Between a geared stepper and the plug of a syringe valve below it, this driver passes on 190 N mm, or 600 if the plug jams, and shows a sensor where the plug stands. Heights are from the lower end of the motor's 4 mm shaft, which has a flat 1.5 mm from its axis over the last 8 mm: the plug's top lies at -4.5, with two 2.2 mm holes, 4 mm deep, at 5.3 and 6.7 mm on opposite sides of the axis, on a line parallel to the flat; a 5.5 mm spring pushes up with 22 N at -3.5; screw heads hang down to +6.6. The sensor, which tells bright from dark, looks at the axis from 10.5 mm away at +2.5, and the yearly need is 400.

The driver must turn the plug without steering it, hold a spring's thrust and carry one mark for the sensor. A plain disc of 19 x 9 mm does this, turned from 6061 aluminium.

The shaft's bore is blind, 5.5 mm deep, so the shaft bottoms in it. The spring's 22 N then goes into the shaft's end, not into the set screw. The solid 3.5 mm below is the spring's seat.

Two through holes are reamed to 1.98 mm and grip 2 mm dowel pins, which reach down into the plug. They stand 12 mm apart, so a jammed plug loads each with 600 / 12 = 50 N.

An M3 set screw bears on the flat, clear of both pins. It also serves as the mark: the disc is anodised black, and a bright screw ending at the rim passes 1 mm from the sensor once a turn. The top stays 1.1 mm below the motor's screw heads.

The part in CadQuery (millimetres):

```python
"""Plug driver. The lower end of the motor's shaft, the brief's zero, is at z = 343; the shaft's flat faces -y."""

import cadquery as cq

DRIVER_Z, DRIVER_GRIP, DRIVER_PINS = (339.5, 348.5), 345.5, (-5.3, 6.7)  # the pins fit one way only

low, top = DRIVER_Z
driver = (
    cq.Workplane("XY", origin=(0, 0, low))
    .circle(9.5)
    .extrude(top - low)
    .faces(">Z")
    .workplane()
    .hole(4, 5.5)
    .pushPoints([(x, 0) for x in DRIVER_PINS])
    .hole(1.98)
)

# The thread of a set screw, outward from the bore.
thread = cq.Workplane("XZ", origin=(0, 0, DRIVER_GRIP)).circle(3 / 2).extrude(12)

result = driver.cut(thread)
```
